This part closes a small controller's housing from below. With the origin at the housing's centre on the seam and z up, the upper part is 54 x 106 mm at the seam with 2.2 mm walls, and the board's underside is at z = -5.6 mm. Screws of 2.9 mm at (±19, ±45) mm pass through the board into bosses above it. Plugs enter the +x side at y = -27 mm, down to z = -6.9 mm, and at y = 30 mm, down to z = -3 mm; a 3.5 mm button is in the other side, centred on the seam at y = 4.5 mm. The part must not close the wrong way round, since the ports would be covered, and it must let cooling air in. 500 a year are needed, for indoor use.

It is an ABS tray, 12.5 mm deep with 2.2 mm walls and 3 degrees of draft. Every port, vent and the button's half-hole is open at the seam, so a two-plate mould forms it without slides.

- **Screws:** four columns rise 4.7 mm from the floor to the board's underside and clamp it against the bosses above. Recesses 4.5 mm deep from outside sink the screw heads and leave 2.4 mm of plastic under them.
- **Seam:** a lip 1 mm thick and 1.5 mm high fits into the upper part and lines up the walls. It is cut away at the ports and along the vents. It stands 1.2 mm in from the outside, under the 2.2 mm wall above, so that wall needs a rebate 1.1 mm deep and 1.6 mm high along its inner edge.
- **One way round:** a rib 12 mm wide at one end stands 6 mm above the seam and needs a matching groove in the upper part. Turned round, it meets the wall and holds the housing visibly open.
- **Air:** the vents' lower halves are 1.6 mm wide and 6.5 mm high.

The model, in build123d:

```python
"""Box bottom."""

from build123d import *

M3_CLEAR = 3.4
BOX_WIDTH, BOX_LENGTH, BOX_HALF, BOX_WALL = 54, 106, 12.5, 2.2
BOX_DRAFT, BOX_CORNER, BOX_EDGE, BOX_COVE = 3, 3.5, 1.5, 0.6
LIP, LIP_HEIGHT, LIP_PLAY = 1, 1.5, 0.1
KEY_WIDTH, KEY_THICK, KEY_HEIGHT, KEY_DRAFT = 12, 2.1, 6, 1.5  # turned round, the bottom stops on it 4.4 short of the seam
VENT_PITCH, VENT_COUNT, VENT_WIDTH, VENT_LENGTH = 9, 10, 1.6, 13
VENTS_Y = [(k - (VENT_COUNT - 1) / 2) * VENT_PITCH for k in range(VENT_COUNT)]
BUTTON_Y, BUTTON_HOLE = VENTS_Y[5], 4.2
BUTTON_AXIS = 4
BOSS_X, BOSS_Y, BOSS_D, BOSS_RECESS = 19, 45, 6, 4.5
USB_Y, USB_AXIS, USB_PORT = -27, 1.3, (11.5, 8.8)  # for a USB micro-B plug's body, 10.6 x 8.5 at most
JACK_Y, JACK_PORT, JACK_AXIS = 30, (11.5, 11.5), 6.5  # the plug's body passes the wall
BOARD = 1.6
BOARD_Z = -BUTTON_AXIS - BOARD  # the button's plunger lies on the seam
ABOVE = (Align.CENTER, Align.CENTER, Align.MIN)


def both_sides(points):
    """An outline that is symmetric about Y, from its right half."""
    return [*points, *[(-x, y) for x, y in reversed(points)]]


def box_body(inset=0, height=None):
    """One half of the box, standing on its seam; with an inset, the room inside it."""
    with BuildPart() as body:
        with BuildSketch():
            RectangleRounded(BOX_WIDTH - 2 * inset, BOX_LENGTH - 2 * inset, BOX_CORNER - inset)
        extrude(amount=height or BOX_HALF - inset, taper=BOX_DRAFT)
        if not height:
            fillet(body.edges().group_by(Axis.Z)[-1], BOX_COVE if inset else BOX_EDGE)
    return body.part


def seam_window(width, low, high, draft, corner=0):
    """An opening across the seam, which narrows by draft on each side as it leaves it."""
    with BuildSketch() as window:
        Polygon(*both_sides([(width / 2 - draft, low), (width / 2, 0), (width / 2 - draft, high)]), align=None)
        if corner:
            fillet([v for v in window.vertices() if abs(v.Y) > 0.1], corner)
    return window.sketch


def box_openings():
    """Vents and the holes for button, USB plug and supply plug. All lie across the seam, so that the moulds need no slides."""
    with BuildPart() as openings:
        with BuildSketch(Plane.YZ.offset(-BOX_WIDTH / 2)):
            with Locations(*[(y, 0) for y in VENTS_Y if y != BUTTON_Y]):
                add(seam_window(VENT_WIDTH, -VENT_LENGTH / 2, VENT_LENGTH / 2, 0.1))
            with Locations((BUTTON_Y, 0)):
                Circle(BUTTON_HOLE / 2)
        extrude(amount=BOX_WALL + 1, both=True)
        with BuildSketch(Plane.YZ.offset(BOX_WIDTH / 2)):
            for y, axis, (width, height), corner in ((USB_Y, USB_AXIS, USB_PORT, 1.2), (JACK_Y, JACK_AXIS, JACK_PORT, 3)):
                middle = BOARD_Z + BOARD + axis
                with Locations((y, 0)):
                    add(seam_window(width, middle - height / 2, middle + height / 2, 0.15, corner))
        extrude(amount=BOX_WALL + 1, both=True)
    return openings.part


BOSSES = [(a * BOSS_X, b * BOSS_Y) for a in (-1, 1) for b in (-1, 1)]
KEY_Y = BOX_WALL - LIP - LIP_PLAY - BOX_LENGTH / 2


def box_bottom_skin():
    with BuildPart() as skin:
        add(mirror(box_body(), Plane.XY, mode=Mode.PRIVATE))
        with BuildSketch(Plane.XY.offset(-BOX_HALF)), Locations(*BOSSES):
            Circle(BOSS_D / 2 + 0.1)
        extrude(amount=BOSS_RECESS, taper=1, mode=Mode.SUBTRACT)
    return skin.part


floor = BOX_WALL - BOX_HALF
with BuildPart() as bottom:
    add(box_bottom_skin())
    add(mirror(box_body(BOX_WALL), Plane.XY, mode=Mode.PRIVATE), mode=Mode.SUBTRACT)
    add(box_body(BOX_WALL - LIP, LIP_HEIGHT))
    with BuildSketch():
        RectangleRounded(BOX_WIDTH - 2 * BOX_WALL, BOX_LENGTH - 2 * BOX_WALL, BOX_CORNER - BOX_WALL)
    extrude(amount=LIP_HEIGHT, mode=Mode.SUBTRACT)
    with BuildSketch(Plane.XY.offset(floor)), Locations((0, KEY_Y)):
        Rectangle(KEY_WIDTH, KEY_THICK, align=(Align.CENTER, Align.MIN))
    extrude(amount=KEY_HEIGHT - floor, taper=KEY_DRAFT)
    with Locations((0, 0, floor)), Locations(*BOSSES):
        Cone(BOSS_D / 2 + 1.7, BOSS_D / 2 + 1.4, BOARD_Z - floor, align=ABOVE)
    add(box_bottom_skin() + Box(BOX_WIDTH, BOX_LENGTH, KEY_HEIGHT + 1, align=ABOVE, mode=Mode.PRIVATE), mode=Mode.INTERSECT)
    with Locations(*BOSSES):
        Hole(M3_CLEAR / 2)
    add(box_openings(), mode=Mode.SUBTRACT)
    for x, y, width in ((BOX_WIDTH / 2, JACK_Y, JACK_PORT[0]), (BOX_WIDTH / 2, USB_Y, USB_PORT[0]), (-BOX_WIDTH / 2, 0, VENT_COUNT * VENT_PITCH)):
        with Locations((x, y, 0)):
            Box(2 * BOX_WALL + 2, width, LIP_HEIGHT, align=ABOVE, mode=Mode.SUBTRACT)

result = bottom.part
```
